Inside a drone's camera pod, something has to carry the video transmitter and the foot of its aerial. Datum: the middle of this part where the side plates hold it, x across the pod, y to the rear along the part, which tilts up 8 degrees to the rear.

- Two side plates, 1.5 mm thick, stand 28 mm apart and are screwed together over this part. Each can have an opening centred on y = 0.
- Transmitter: 21 × 15 mm, on foam tape centred at y = 3.5.
- Aerial holder: stands on top with a 2.2 mm screw at (4.1, 15.6) and a 2.2 mm peg at (8.7, 15.2).
- Thin aerial wires pass up beside the part at x = ±11.5, y = 9.
- The camera's back comes to y = −10.

If the craft lies on its back, the aerial's tip, about 36 mm behind y = 11 measured level, takes a vertical push of 2 N. 3,000 a year; carbon-fibre sheet isn't available.

The clamped side plates can hold a flat piece without screws, so this is 1.5 mm phenolic laminate, routed to shape.

A tab 7.4 mm wide on each side passes through its plate and ends flush outside. The shoulders beside the tabs are 28 mm apart and are clamped between the plates. Small round reliefs at the tabs' roots let the shoulders seat fully. Other spacers also hold the plates 28 mm apart, so a shelf cut a little narrow would sit loose; one tab is therefore glued into its plate, and the other plate still comes off.

Behind the shoulders the shelf narrows to 19 mm, which leaves 4.5 mm a side for the aerial wires. The front edge at y = −5.5 stays clear of the camera.

Only the aerial's side needs to reach further back. A horn there runs to y = 19 and has two 2.4 mm holes for the holder's screw and peg. The section through these holes is the weak one: 2 N × 32 mm over 5.9 × 1.5 mm gives about 29 MPa, against roughly 100 MPa that the laminate bears.

CAD program (CadQuery, mm):

```python
"""Shelf. Carries the video transmitter and its aerial; the side plates clamp its shoulders. Its underside is at z = 0, 0.75 mm below the brief's datum"""

import cadquery as cq

BAY_W, SIDE_T = 28, 1.5  # bay for a 28 mm camera
SIDE_X = BAY_W / 2 + SIDE_T
SHELF_FRONT, SHELF_SHOULDER, SHELF_REAR, SHELF_TAIL_W, TAB_W, TAB_RELIEF = -5.5, 5.5, 11, 19, 7.4, 0.6
SHELF_HORN = [(SHELF_TAIL_W / 2, SHELF_REAR, 1), (11.7, 13.2, 1), (11.7, 19, 2), (1, 19, 2), (1, SHELF_REAR, 1.5)]  # carries the aerial's boot
RADIO_AT = 3.5
VTX_L = 15
DIPOLE_X = 8.3
DIPOLE_YAW = 5
BOOT_SCREW_AT = (-4.6, 4.2)
BOOT_PEG_AT = (0, 4.2)
BOOT_HOLE = 2.4


def rounded(corners, thickness):
    """A plate through (u, v, radius) corners."""
    plate = cq.Workplane("XY").polyline([c[:2] for c in corners]).close().extrude(thickness)
    for u, v, r in corners:
        if r:
            plate = plate.edges(cq.selectors.NearestToPointSelector((u, v, thickness / 2))).fillet(r)
    return plate


BOOT_ON_SHELF = cq.Location((DIPOLE_X, RADIO_AT + VTX_L / 2, 0), (0, 0, 1), -DIPOLE_YAW)
BOOT_HOLES = [(BOOT_ON_SHELF * cq.Location((x, y, 0))).toTuple()[0][:2] for x, y in (BOOT_SCREW_AT, BOOT_PEG_AT)]

side = [(BAY_W / 2, SHELF_FRONT, 0), (BAY_W / 2, -TAB_W / 2, 0), (SIDE_X, -TAB_W / 2, 0.4), (SIDE_X, TAB_W / 2, 0.4), (BAY_W / 2, TAB_W / 2, 0),
        (BAY_W / 2, SHELF_SHOULDER, 0), (SHELF_TAIL_W / 2, SHELF_SHOULDER, 1.5)]
shelf = rounded(side + SHELF_HORN + [(-SHELF_TAIL_W / 2, SHELF_REAR, 2)] + [(-x, y, r) for x, y, r in reversed(side)], SIDE_T)

reliefs = (
    cq.Workplane("XY")
    .rarray(BAY_W - TAB_RELIEF, TAB_W + 2 * TAB_RELIEF, 2, 2)
    .slot2D(3 * TAB_RELIEF, 2 * TAB_RELIEF)
    .extrude(SIDE_T)
)
boot_holes = cq.Workplane("XY").pushPoints(BOOT_HOLES).circle(BOOT_HOLE / 2).extrude(SIDE_T)

result = shelf.cut(reliefs).cut(boot_holes)
```
